The housing of a 19-inch rack socket strip is 432 mm long, fits a height of 44.45 mm and takes a row of mouldings that slide in from its ends. Depths are from the front, heights from the centre line. The mouldings' faces are 38.8 mm high; from 1.4 mm deep they are 41.0 mm high, with skirts between heights 18.9 and 20.5 mm that end 20.9 mm deep. Between the skirts, the socket cups end 19.1 mm deep. A tub 40.0 mm high lies from 27.3 to 42.5 mm deep. Two 3.5 mm tapping screws enter each end by 10.5 mm, at heights ±18.2 mm, 24 mm deep. The back takes a snap-in inlet, 27.5 × 31.5 mm with 5 mm corners, 17.75 mm from the left end, and an M4 earth stud 12 mm from the right end, 4 mm above centre, which needs bare metal. Plugs load the mouldings with 100 N inward or down and 54 N outward; the supply cord pulls the inlet backward with 100 N. Yearly need: 20,000.

A constant section with rails for sliding parts suits an extrusion, here aluminium 6063-T6, sawn, anodised and then milled.

- **Lips:** they leave a 39.2 mm opening, so the 41.0 mm shoulders are held by 0.9 mm a side.
- **Ledges:** they start 21.1 mm deep, 0.2 mm behind the skirts, and contain the screw ports.
- **Ports:** 2.8 mm bores for the 3.5 mm screws, slit open by 1.6 mm so that the die needs no closed hollow.
- **Hooks:** a rib 1.3 × 1.8 mm on each ledge stands inside the skirts with 0.2 mm of play. A downward load would spread an open channel; the skirts now tie its walls. The ribs also stop the socket cups after 0.2 mm.
- **Walls:** 1.3 mm in front, 1.7 mm behind the ports and at the back, which carries the inlet.

The stud's seat is spot-faced 10 mm wide and 0.2 mm deep after anodising, for a bare earth contact. Shallow grooves run along the top and bottom.

CAD program (CadQuery, mm):

```python
"""Body: x runs downward from the centre line, y is the depth from the front, z runs to the right from the middle of the length."""

import cadquery as cq

SIZE, BODY_L, BODY_WALL = 44.4, 432, 1.3
REAR_WALL = 1.7  # behind the ports and at the back
LIP_W, LIP_T = 2.6, 1.2
GROOVES, GROOVE_W, GROOVE_D = (10, 12.5, 35, 38, 41), 1.2, 0.4
PORT_AT, PORT_DEPTH = 18.2, 24
PORT_D, PORT_SLIT, PORT_W, PORT_H = 2.8, 1.6, 5.8, 4.5
HOOK_W, HOOK_H = 1.3, 1.8  # a rib on each ledge hooks the modules' skirts, which so tie the walls together
PORTS = [(-PORT_AT, PORT_DEPTH), (PORT_AT, PORT_DEPTH)]
LEDGE = PORT_DEPTH - PORT_W / 2
INSIDE, BACK_INSIDE, BACK_WALL = SIZE - 2 * BODY_WALL, SIZE - 2 * REAR_WALL, SIZE - REAR_WALL
WALL = 1.6
PLAY = 0.2
MODULE_H = INSIDE - 4 * PLAY
CHANNEL = MODULE_H - 2 * WALL
INLET_CUTOUT = (27.5, 31.5)
INLET_CORNER = 5
STUD_X = 204
STUD_DROP = -4
STUD_D = 4
SPOT_D = 10
SPOT_DEPTH = 0.2
INLET_X = -BODY_L / 2 + 4 + INLET_CUTOUT[0] / 2


def body_outline():
    hook = CHANNEL / 2 - PLAY
    port = INSIDE / 2 - PORT_H
    half = [
        (BACK_INSIDE / 2, BACK_WALL),
        (BACK_INSIDE / 2, LEDGE + PORT_W),
        (port, LEDGE + PORT_W),
        (port, LEDGE),
        (hook - HOOK_W, LEDGE),
        (hook - HOOK_W, LEDGE - HOOK_H),
        (hook, LEDGE - HOOK_H),
        (hook, LEDGE),
        (INSIDE / 2, LEDGE),
        (INSIDE / 2, LIP_T),
        (SIZE / 2 - LIP_W, LIP_T),
        (SIZE / 2 - LIP_W, 0),
        (SIZE / 2, 0),
        (SIZE / 2, SIZE),
    ]
    return half + [(-x, y) for x, y in reversed(half)]


body = (
    cq.Workplane("XY")
    .polyline(body_outline())
    .close()
    .extrude(BODY_L / 2, both=True)
    .edges("|Z")
    .fillet(0.4)
)

slit = (
    cq.Workplane("XY")
    .center(0, PORT_DEPTH)
    .rect(2 * PORT_AT, PORT_SLIT)
    .extrude(BODY_L / 2, both=True)
)
ports = cq.Workplane("XY").pushPoints(PORTS).circle(PORT_D / 2).extrude(BODY_L / 2, both=True)
grooves = (
    cq.Workplane("XY")
    .pushPoints([(x, y) for y in GROOVES for x in (-SIZE / 2, SIZE / 2)])
    .slot2D(GROOVE_W, 2 * GROOVE_D, 90)
    .extrude(BODY_L / 2, both=True)
)
body = body.cut(slit).cut(ports).cut(grooves)

back = cq.Plane(origin=(0, BACK_WALL, 0), xDir=(0, 0, 1), normal=(0, 1, 0))
inlet = (
    cq.Workplane(back)
    .center(INLET_X, 0)
    .rect(*INLET_CUTOUT)
    .extrude(REAR_WALL)
    .edges("|Y")
    .fillet(INLET_CORNER)
)
stud = cq.Workplane(back).center(STUD_X, STUD_DROP).circle(STUD_D / 2).extrude(REAR_WALL)
# the earth stud's seat is spot-faced to bare metal after anodising
spot = cq.Workplane(back).center(STUD_X, STUD_DROP).circle(SPOT_D / 2).extrude(SPOT_DEPTH)

result = body.cut(inlet).cut(stud).cut(spot)
```
